Design the swinging wrist body of a small robot arm, 3,000 a year. Origin at the wrist centre; x forward, y left, z up.

It swings ±135° about y between fork faces at y = ±30.5. The fork's root comes forward to x = −69.

- Left: the drive's 34 mm output ends at y = 16. Eight M4 screws on a 27 mm circle enter from inside, on a 1.5 mm steel ring. They take eight of eleven equal places; the three foremost stay free for the front mitre gear and a 3 mm dowel, which is pressed into the body 14 mm ahead of the axis. A 62 mm bearing ring, 6 wide, starts at y = 18.5, with a 5 mm seal outside it.
- Right: a sleeve with a 35 mm pilot seats at y = −23, with four M3 on a 42 mm circle.
- Front: mating face at x = 43. A 50 mm reducer body reaches back to x = 34, its 24 mm nose to x = 26. Four M3 on a 56 mm circle, and a 3 mm dowel at the top of the same circle, pressed into the body.

Two mitre gears, 21.4 mm across, meet at the origin and are greased from outside. Torque about y: 17 N m steady, 44 peak. Coolant sprays on it.

The gear room is wider than the holes that lead to it, so I cast the body in A356 in a metal die with one sand core. The core makes a 56 mm room; the ways into it are bored to 35 mm on the right and 19 mm on the left. The barrel is about 70 mm across, which leaves walls of some 7 mm.

The sides are milled at y = ±29.5, 1 mm clear of the fork. The drive's output screws clamp a 4 mm wall between y = 12 and 16. The bearing seat is bored 0.015 mm under 62, so the outer ring is pressed in, and the seal follows in the same bore.

In front, the reducer's pilot is 9.5 mm deep, 0.5 more than the body needs, and leaves 3 to 4 mm of metal at each side. Two plugged M4 holes on top lead into the gear room for grease. The raised pad round the front one has two M3 threads.

The model, in CadQuery:

```python
"""Wrist housing."""

import math
import cadquery as cq

DRAFT = 1.0
LEAD = 0.5
PRESS = 0.015
DOWEL_PRESS = 0.01  # a dowel's seat is reamed so much under its size
DRILL_POINT = 140

B_OUTPUT_D = 34
B_OUTPUT_GRIP = 4
T_BODY_D = 50
T_CIRCLE = 56
T_NOSE_D = 24
B_BEARING = (50, 62, 6)
WRIST_D = 70
WRIST_HALF, WRIST_FACE = 29.5, 43
NOSE_HALF, NOSE_HIGH, NOSE_FLANGE = 28, 28.5, (36, 31, 8)  # flange: x from, half height, corner
WRIST_PAD = (12, 34, 12, 34)  # x from, to, half width, z of its face
SLEEVE_FLANGE_D, SLEEVE_SEAT, SLEEVE_PILOT_D = 49, 23, 35
T_FLOOR = 33.5
WRIST_PLUGS = [(-3, -4, WRIST_D / 2 - 0.5), (17, -4, WRIST_PAD[3] - 0.5)]
B_WALL, B_BEARING_Y = 16, 18.5
B_WALL_BORE = 19


def lean(depth, angle=DRAFT):
    return depth * math.tan(math.radians(angle))


def side_slab(x0, x1, z0, z1, r, half):
    """A rounded side outline (x, z); it has its size at y = half and grows toward y = 0 by the draft."""
    grown = lean(half)
    root = cq.Sketch().rect(x1 - x0 + 2 * grown, z1 - z0 + 2 * grown).vertices().fillet(r + grown)
    end = cq.Sketch().rect(x1 - x0, z1 - z0).vertices().fillet(r)
    return (
        cq.Workplane("XZ", origin=((x0 + x1) / 2, 0, (z0 + z1) / 2))
        .placeSketch(root, end.moved(cq.Location((0, 0, -half))))
        .loft(ruled=True)
    )


def turned(profile, plane="XY"):
    """A solid of revolution about the plane's y from corners (diameter, y)."""
    return (
        cq.Workplane(plane)
        .polyline([(d / 2, y) for d, y in profile])
        .close()
        .revolve(360, (0, 0, 0), (0, 1, 0))
    )


def drilled(places, d, worked, drill, deep):
    """Holes at the places of a workplane: the full size as deep as it is worked, then the drill and its point."""
    point = drill / 2 / math.tan(math.radians(DRILL_POINT / 2))
    tool = turned(
        [(0, 1), (d, 1), (d, -worked), (drill, -worked), (drill, -deep), (0, -deep - point)], "XZ"
    ).val()
    return places.eachpoint(lambda loc: tool.moved(loc), True)


# Half of the skin, then its mirror image
nose = (
    side_slab(0, NOSE_FLANGE[0] + 3, -NOSE_HIGH, NOSE_HIGH, 1, NOSE_HALF)
    .faces(">Y").edges("|X").fillet(0.9)
)
barrel_d = WRIST_D - 0.5
barrel = turned([
    (0, 0), (barrel_d + 2 * lean(WRIST_HALF), 0), (barrel_d, WRIST_HALF - 1),
    (barrel_d - 2, WRIST_HALF), (0, WRIST_HALF),
])
flange = side_slab(
    NOSE_FLANGE[0], WRIST_FACE + 1.5, -NOSE_FLANGE[1], NOSE_FLANGE[1], 1, WRIST_HALF - 0.5
).intersect(
    cq.Workplane("YZ")
    .rect(2 * WRIST_HALF - 1, 2 * NOSE_FLANGE[1] + 2)
    .extrude(WRIST_FACE)
    .edges("|X").fillet(NOSE_FLANGE[2])
)
pad = side_slab(*WRIST_PAD[:2], 20, WRIST_PAD[3], 2, WRIST_PAD[2])
wrist = nose.union(barrel).union(flange).union(pad).mirror("XZ", union=True)

# The room for the mitre gears, between the seats of the T sleeve and of the B bearing
bearing_d = B_BEARING[1] - PRESS
screw_face = B_WALL - B_OUTPUT_GRIP
wrist = wrist.cut(turned([
    (0, -WRIST_HALF - 0.5),
    # seat and pilot of the T sleeve
    (SLEEVE_FLANGE_D + 1, -WRIST_HALF - 0.5), (SLEEVE_FLANGE_D + 1, -SLEEVE_SEAT),
    (SLEEVE_PILOT_D + 2 * LEAD, -SLEEVE_SEAT), (SLEEVE_PILOT_D, -SLEEVE_SEAT + LEAD),
    (SLEEVE_PILOT_D, 7 - SLEEVE_SEAT),
    # room as cast
    (50, 7 - SLEEVE_SEAT), (56, 10 - SLEEVE_SEAT), (56, screw_face - 4.5), (50, screw_face - 1.5),
    # face for the output screws
    (SLEEVE_PILOT_D - 0.4, screw_face - 1.5), (SLEEVE_PILOT_D - 0.4, screw_face),
    # bore of the wall
    (B_WALL_BORE, screw_face), (B_WALL_BORE, B_WALL - LEAD), (B_WALL_BORE + 2 * LEAD, B_WALL),
    # pilot of the B gear's output
    (B_OUTPUT_D, B_WALL), (B_OUTPUT_D, B_WALL + 2 - LEAD), (B_OUTPUT_D + 2 * LEAD, B_WALL + 2),
    # relief for the inner ring
    (B_BEARING[1] - 5, B_WALL + 2), (B_BEARING[1] - 5, B_BEARING_Y),
    # seat of the B bearing and its seal
    (bearing_d, B_BEARING_Y), (bearing_d, WRIST_HALF - LEAD),
    (bearing_d + 2 * (LEAD + 0.5), WRIST_HALF + 0.5), (0, WRIST_HALF + 0.5),
]))

# Pilot of the T gear, and the room for its nose
wrist = wrist.cut(turned([
    (0, 22), (T_NOSE_D, 22), (T_NOSE_D + 3, 24), (T_NOSE_D + 3, T_FLOOR),
    (T_BODY_D, T_FLOOR), (T_BODY_D, WRIST_FACE - LEAD),
    (T_BODY_D + 2 * (LEAD + 0.5), WRIST_FACE + 0.5), (0, WRIST_FACE + 0.5),
], "ZX"))

# B output screws and their dowel; through the wall only the drill goes on, and leaves a step that keeps the pin
wrist = wrist.cut(
    cq.Workplane("XZ", origin=(0, screw_face, 0))
    .polarArray(27 / 2, 2 * 360 / 11, 7 * 360 / 11, 8)
    .circle(4.5 / 2)
    .extrude(-B_OUTPUT_GRIP - 1)
)
wrist = wrist.cut(drilled(
    cq.Workplane("ZX", origin=(0, B_WALL, 0)).pushPoints([(0, 14)]), 3 - DOWEL_PRESS, 3, 2.8, 4.8
))

# T sleeve screws
wrist = wrist.cut(
    cq.Workplane("XZ", origin=(0, -SLEEVE_SEAT, 0))
    .polarArray(42 / 2, 45, 360, 4)
    .circle(3 / 2)
    .extrude(-8)
)

# T gear screws and their dowel
front = cq.Workplane("YZ", origin=(WRIST_FACE, 0, 0))
wrist = wrist.cut(drilled(front.polarArray(T_CIRCLE / 2, 45, 360, 4), 3, 9.5, 2.5, 10.3))
wrist = wrist.cut(drilled(front.pushPoints([(0, T_CIRCLE / 2)]), 3 - DOWEL_PRESS, 3, 2.8, 3.8))

# Equipment pad
wrist = wrist.cut(drilled(
    cq.Workplane("XY").pushPoints([(29, 7.5, WRIST_PAD[3]), (29, -7.5, WRIST_PAD[3])]), 3, 5, 2.5, 5.8
))

# Wrist grease plugs
plugs = cq.Workplane("XY").pushPoints(WRIST_PLUGS)
wrist = wrist.cut(plugs.cylinder(2, 9 / 2, centered=(True, True, False), combine=False))
wrist = wrist.cut(drilled(plugs, 4, 10.5, 3.3, 11.62))

result = wrist
```
